Between a drone's landing leg and its soft foot there must be something that keeps the tube from punching through. That is this part's job.
- Datum: the tube's lower end face, in mm.
- The tube is drawn steel, 18 outside and 15 inside, cut square; the plug is fixed in it for good.
- The foot is foam, 68 across, formed round the plug. It reaches 30 below the datum and 60 above.
- The foam should see no more than 1 MPa.
- Load: 200 N standing, up to 1,600 N upward in the hardest landing.
- The foot must not pull off in mud.
- Keep water out of the tube.
- 400 a year, four to an aircraft.

The foam's limit sets the disc: 1,600 N at 1 MPa needs 1,600 mm², and a 48 mm disc gives 1,810. It also leaves about 9 mm of foam round its rim, which holds the foot on.

The disc is 4 mm thick at the tube and slopes to 2 mm at the rim, since bending falls off outward. Its edge is chamfered below so that it doesn't cut the foam. The tube's end sits on a flat shoulder, so the load doesn't pass through the adhesive.

A stem 14.6 mm across and 12 long goes into the tube. The 0.4 mm gap on the diameter suits drawn tube and fills with adhesive, which also seals it.

Powder-printed PA12 needs no tool and doesn't rust. Its margin is thin: I estimate about 60 MPa at the disc's root in the hardest landing, near what the material bears, so a drop test must confirm the thickness.

The model, in build123d:

```python
"""Tube plug."""

from functools import cache
from build123d import *

TUBE_BOND = 0.4  # gap on the diameter for adhesive; drawn tube is bonded as bought
LEG_D = 18
LEG_WALL = 1.5
PLUG_DISC, PLUG_T, PLUG_STEM = 48, 4, 12


def outline(points, radius=0):
    with BuildSketch() as shape:
        with BuildLine():
            Polyline(*points, close=True)
        make_face()
        if radius:
            fillet(shape.vertices(), radius)
    return shape.sketch


def turned(profile):
    """Revolves (radius, z) points about z."""
    revolve(Plane.XZ * outline(profile), Axis.Z)


@cache
def make_tube_plug():
    """Moulded into the foot and bonded in the leg's end; its disc spreads the load over the foam sole.
    z = 0 is the disc's underside, and the stem points up; the tube's lower end face lies at z = 4."""
    disc, stem = PLUG_DISC / 2, LEG_D / 2 - LEG_WALL - TUBE_BOND / 2
    with BuildPart() as plug:
        turned([(0, 0), (disc - 1, 0), (disc, 1), (disc, 2), (LEG_D / 2 + 1, PLUG_T), (stem, PLUG_T), (stem, PLUG_T + PLUG_STEM - 1), (stem - 1, PLUG_T + PLUG_STEM), (0, PLUG_T + PLUG_STEM)])
    return plug.part


result = make_tube_plug()
```
